Front plate for the controls on a cabinet door.

- Carries a 7-inch touch panel: cut-out 192 x 138 mm, bezel 204 x 150 mm, held by spring clips that grip a 2 mm sheet.
- Carries three 22 mm units in a row under the screen: start, halt and an emergency stop with a 44 mm head. Their ring nuts tighten from inside the door.
- Lies flat on the door's outer face, 1.5 mm sheet. The door's openings will be cut to suit.
- Free area on the door: 350 x 330 mm.
- Pressed by hand, and struck in an emergency. Used with gloves, in wood dust.
- 60 of them a year.

The clips need a 2 mm sheet and the door is only 1.5 mm, so the controls get their own plate. It is laser-cut from DC01, 305 x 285 mm, and coated black.

The screen's cut-out is 30 mm above the plate's middle. The door's opening behind it can be 12 mm larger in width and height, which leaves room for the clips and takes up alignment errors.

The three 22.5 mm holes lie 85 mm below the middle and 85 mm apart. A gloved hand can strike the 44 mm stop head without touching its neighbour, and 18 mm remains between that head and the bezel. The black coat alone lacks the yellow background that ISO 13850 asks for behind a red stop head. So the stop button's designer is asked to order it with a yellow disc, 60 mm across with a 22.5 mm hole, which is clamped under the stop's collar. The disc shows 8 mm all round the head and stays 10 mm clear of the bezel.

The ring nuts clamp plate and door together, so a blow on the stop button acts on 3.5 mm of steel. Four M4 screws hold the corners, 10.5 mm in from the edges.

CAD program (CadQuery, mm):

```python
"""Operator panel."""

import cadquery as cq

PANEL = (305, 285, 2)
PANEL_SCREWS = [(sx * 142, sy * 132) for sx in (-1, 1) for sy in (-1, 1)]
SCREEN_CUT, SCREEN_UP = (192, 138), 30
BUTTONS = [(-85, -85), (0, -85), (85, -85)]  # start, halt, emergency stop; the last needs a yellow 60 mm disc under its collar, not drawn here
CLEAR = {4: 4.5, 5: 5.5, 6: 6.6, 8: 9, 10: 11, 12: 13.5, 16: 17.5}


def slab(w, h, z0, z1, r):
    """A plate with round corners."""
    return (
        cq.Workplane("XY", origin=(0, 0, z0))
        .rect(w, h)
        .extrude(z1 - z0)
        .edges("|Z")
        .fillet(r)
    )


def panel_cuts(panel, t):
    screen = slab(*SCREEN_CUT, 0, t, 2).translate((0, SCREEN_UP, 0))
    return (
        panel.cut(screen)
        .copyWorkplane(cq.Workplane("XY", origin=(0, 0, t)))
        .pushPoints(BUTTONS)
        .hole(22.5)
        .copyWorkplane(cq.Workplane("XY", origin=(0, 0, t)))
        .pushPoints(PANEL_SCREWS)
        .hole(CLEAR[4])
    )


result = panel_cuts(slab(*PANEL[:2], 0, PANEL[2], 4), PANEL[2])
```
